Datum: the floor of the resin well in a thruster's aluminium nose, on the shaft's axis, plus towards the propeller.

- Job: keep poured resin and grit away from the shaft, steer the shaft when the magnet rotor is pushed in from behind, and prop it in a knock.
- Seat in the floor: 6 mm bore, 2.75 mm deep, opening into the front bearing's pocket. A slot that leads water past the bearing, 2.5 mm wide and 0.5 mm deep, crosses the seat's rear end, leaves 2.25 mm of depth there and must stay open.
- Shaft: 3.98 mm, hard-drawn stainless, yields at 500 MPa, up to 3,400 rpm under load. It must run free in normal use.
- Front bearing's front face at −3.5; propeller hub's middle at +44, where 60 N may push sideways.
- Resin fills the well round the part up to about +13; the well's rim is at +14.
- Salt water. 2,000 a year.

Without a prop, 60 N at the hub bends the shaft over 47.5 mm and gives 460 MPa, too near yield. The support therefore has to sit as far forward as the nose allows. The bush ends at +13.8, just inside the rim; the lever shrinks to 30.2 mm and the stress to about 290 MPa.

It is a prop, not a bearing. The bore is 4.1 mm, so the shaft runs with 0.12 mm of play and touches only when pushed. Brass C360 is kind to the shaft when it does and turns quickly from bar, though salt water slowly leaches its zinc. The bore is 16 mm long, enough to hold the shaft straight while the magnets pull on the stator.

A 5.95 mm spigot leaves room for a bond line that keeps brass off aluminium, and the 7 mm body gives the shoulder that stops on the floor. A 9 mm flange at the front lies on the resin.

The model, in build123d:

```python
"""Bush. z = 0 is the shoulder that stops on the well's floor."""

from build123d import *

SEAM = 0.2  # chamfer on the flange's front edge
LEAD_IN = 0.3
BUSH_FLANGE_D = 9
BUSH_FLANGE_L = 1
BUSH_L = 13.8  # above the well's floor
BUSH_D = 7
BUSH_SEAT_D = 6
BUSH_SEAT_L = 2.2
BUSH_SPIGOT_D = BUSH_SEAT_D - 0.05  # anodising and bond line keep brass off aluminium
BUSH_BORE = 4.1  # guides the rotor into the stator, and props the shaft in a knock
UP = (Align.CENTER, Align.CENTER, Align.MIN)


def rim(part, diameter, z):
    """The circular edge of that diameter about the axis, at that height."""
    return [e for e in part.edges().filter_by(GeomType.CIRCLE) if abs(e.radius - diameter / 2) < 1e-4 and (e.arc_center - Vector(0, 0, z)).length < 1e-4]


with BuildPart() as bush:
    Cylinder(BUSH_D / 2, BUSH_L, align=UP)
    with Locations((0, 0, BUSH_L - BUSH_FLANGE_L)):
        Cylinder(BUSH_FLANGE_D / 2, BUSH_FLANGE_L, align=UP)
    with Locations((0, 0, -BUSH_SEAT_L)):
        Cylinder(BUSH_SPIGOT_D / 2, BUSH_SEAT_L, align=UP)
    Hole(BUSH_BORE / 2)
    chamfer(rim(bush, BUSH_SPIGOT_D, -BUSH_SEAT_L) + rim(bush, BUSH_BORE, -BUSH_SEAT_L), LEAD_IN)
    chamfer(rim(bush, BUSH_FLANGE_D, BUSH_L), SEAM)

result = bush.part
```
